On each side of our small humanoid, a hip drive of 106 mm diameter stands between the pelvis and the plate that carries the upper body. I need the piece that holds those two apart on the outer side and keeps knocks off the drive.

Datum is the drive's axis, which leans 45 degrees forward, with angles from straight outward. The two faces are 42.5 mm apart. At ±45 degrees, and at 30 degrees anticlockwise as seen from the plate, the heads of three screws stand out from the drive, to radius 53.25. The pelvis has M4 threads at radius 57, at 0, ±36 and ±72 degrees, and the plate has matching holes for long screws from above. The plate also has holes for 3 mm dowels at ±54 degrees and for M3 screws at ±63.5, same radius. Both end at radius 62, and nothing should stand out past them.

The upper body is about 13 kg. A running step makes that 360 N, and one side may have to take it all. Indoor and dry track use; 400 a year.

The load is small. Since the axis leans 45 degrees, the 360 N presses on the guard with 255 N and pushes its top forward with another 255 N. On some 900 mm² of section each is 0.3 MPa. Over the height of 42.5 mm the push bends the arc with 11 N m, which on a section modulus of some 28,000 mm³ is 0.4 MPa more. Together that stays under 1 MPa. The screws and the drive set the shape. I make it an arc from radius 53.5, which clears the drive by 0.5 mm and the three screw heads by at least 0.25 mm, out to 62, flush with both plates. It runs just past the last screws and has round ends.

6061 plate is strong enough, and at 400 a year milling needs no tool of its own. The five 4.5 mm holes run the full 42.5 mm and leave 1.25 mm of wall toward the drive. The dowel holes are 2.98 mm, so the pins stay tight here, and 7 mm deep. Two M3 threads beside them take the plate's short screws.

Between the middle three screws the metal does little, so I cut two flutes from the inside. They leave a 2.5 mm skin outside, where the knocks come, and go straight through so that one cutter makes them.

CAD program (OpenSCAD, mm):

```openscad
// Hip guard.

$fn = 192;

eps = 0.01;

TIGHT = 0.02;
PITCH_M3 = 0.5;
CLEAR_M4 = 4.5;
GUARD_IN = 53.5;
GUARD_OUT = 62;
GUARD_SPAN = 76;
PELVIS_RIM = 12;
HIP_PLATE_AT = 54.5;
GUARD_SCREW_R = 57;
GUARD_ANGLES = [-72, -36, 0, 36, 72];
GUARD_DOWELS = [-54, 54];
GUARD_SHORT_SCREWS = [-63.5, 63.5];
GUARD_FLUTES = [[-26, -10], [10, 26]];  // on the inside, between the screws

r = (GUARD_IN + GUARD_OUT) / 2;
height = HIP_PLATE_AT - PELVIS_RIM;

function polar(r, angle) = r * [cos(angle), sin(angle)];

function ring_of(r, angles) = [for (a = angles) polar(r, a)];

// A slot along an arc around the origin, with round ends.
module arc_slot(r, start, end, width) {
    n = ceil((end - start) * $fn / 360);
    m = $fn / 2;
    step = (end - start) / n;
    polygon(concat(
        [for (i = [1 : n - 1]) polar(r + width / 2, start + i * step)],
        [for (i = [0 : m]) polar(r, end) + polar(width / 2, end + i * 180 / m)],
        [for (i = [1 : n - 1]) polar(r - width / 2, end - i * step)],
        [for (i = [0 : m]) polar(r, start) + polar(width / 2, start + 180 + i * 180 / m)]
    ));
}

// Holes that go down from z = 0, with a lead-in if they fit.
module holes(points, d, depth, lead = 0) {
    for (p = points)
        translate(p)
            rotate_extrude()
                polygon([
                    [0, -depth],
                    [d / 2, -depth],
                    [d / 2, -lead],
                    [d / 2 + (lead > 0 ? lead + eps : 0), eps],
                    [0, eps]
                ]);
}

// Blind threads, with room under the screw for the tap's lead.
module tapped(points, m, pitch, engaged) {
    holes(points, m, engaged + 3.5 * pitch);
}

difference() {
    linear_extrude(height)
        arc_slot(r, -GUARD_SPAN, GUARD_SPAN, GUARD_OUT - GUARD_IN);

    translate([0, 0, height]) {
        holes(ring_of(GUARD_SCREW_R, GUARD_ANGLES), CLEAR_M4, HIP_PLATE_AT);
        holes(ring_of(GUARD_SCREW_R, GUARD_DOWELS), 3 - TIGHT, 7, 0.3);
        tapped(ring_of(GUARD_SCREW_R, GUARD_SHORT_SCREWS), 3, PITCH_M3, 6);
    }

    for (flute = GUARD_FLUTES)
        translate([0, 0, -eps])
            linear_extrude(HIP_PLATE_AT)
                arc_slot(GUARD_IN - 0.5, flute[0], flute[1], 13);
}
```
